In the electromagnet of a 24 V holding brake, a ring-shaped coil lies in a steel groove 50 mm across inside, 78 mm outside and 12.7 mm deep. This part keeps the coil off the groove's floor and inner wall; resin poured in later covers the coil's outside and top. The coil has a 52.3 mm bore, a 76.4 mm outside and a height of 10.8 mm, and may reach 100 °C. Make 10,000 a year.

Two sides of the coil need a wall, so the section is an L: a tube on the inner pole and a flange on the groove's floor, both 0.9 mm thick. That fills most of the space on those sides and leaves the rest of the groove to copper and resin.

It is moulded in PA6-GF30 V0. The bore is 50.2 mm at the top and opens by 0.6 degrees toward the flange, so it draws off the core and slides over the 50 mm pole. The tube ends at 12.1 mm, 0.4 mm above the coil and 0.6 mm below the steel's face, where the resin can close over it.

The flange is 77.6 mm across. A flat 0.6 mm deep on its rim takes the gate and lies 0.8 mm from the groove's wall, so the gate's stub does not jam there.

The model, in CadQuery:

```python
"""Coil former."""

import math
import cadquery as cq

CORE_DRAFT = 2
COIL_GROOVE, COIL_DEPTH, POTTING, POTTING_SUNK = (50, 78), 12.7, 0.8, 0.2
FORMER, FORMER_PLAY = 0.9, 0.2  # the coil's former lines the groove's floor and the inner pole; resin covers the other two sides
GATE_FLAT = 0.6  # on the former's rim: it keeps the gate's stub off the brake body
COIL_HEIGHT = COIL_DEPTH - FORMER - POTTING - POTTING_SUNK


def lean(height, angle=CORE_DRAFT):
    return height * math.tan(math.radians(angle))


bore, rim, top = COIL_GROOVE[0] / 2 + FORMER_PLAY / 2, COIL_GROOVE[1] / 2 - FORMER_PLAY, FORMER + COIL_HEIGHT + POTTING / 2
draft = lean(top, 0.6)
former = (
    cq.Workplane("XZ")
    .polyline([(bore + draft, 0), (rim, 0), (rim, FORMER), (bore + draft + FORMER, FORMER), (bore + FORMER, top), (bore, top)])
    .close()
    .revolve(360, (0, 0), (0, 1))
    .edges(cq.selectors.RadiusNthSelector(-2))  # the corner between flange and sleeve
    .fillet(0.3)
)
gate_flat = cq.Workplane("YZ", origin=(rim - GATE_FLAT, 0, 0)).rect(2 * rim, 2 * top).extrude(2 * GATE_FLAT)
former = former.cut(gate_flat)

result = former
```
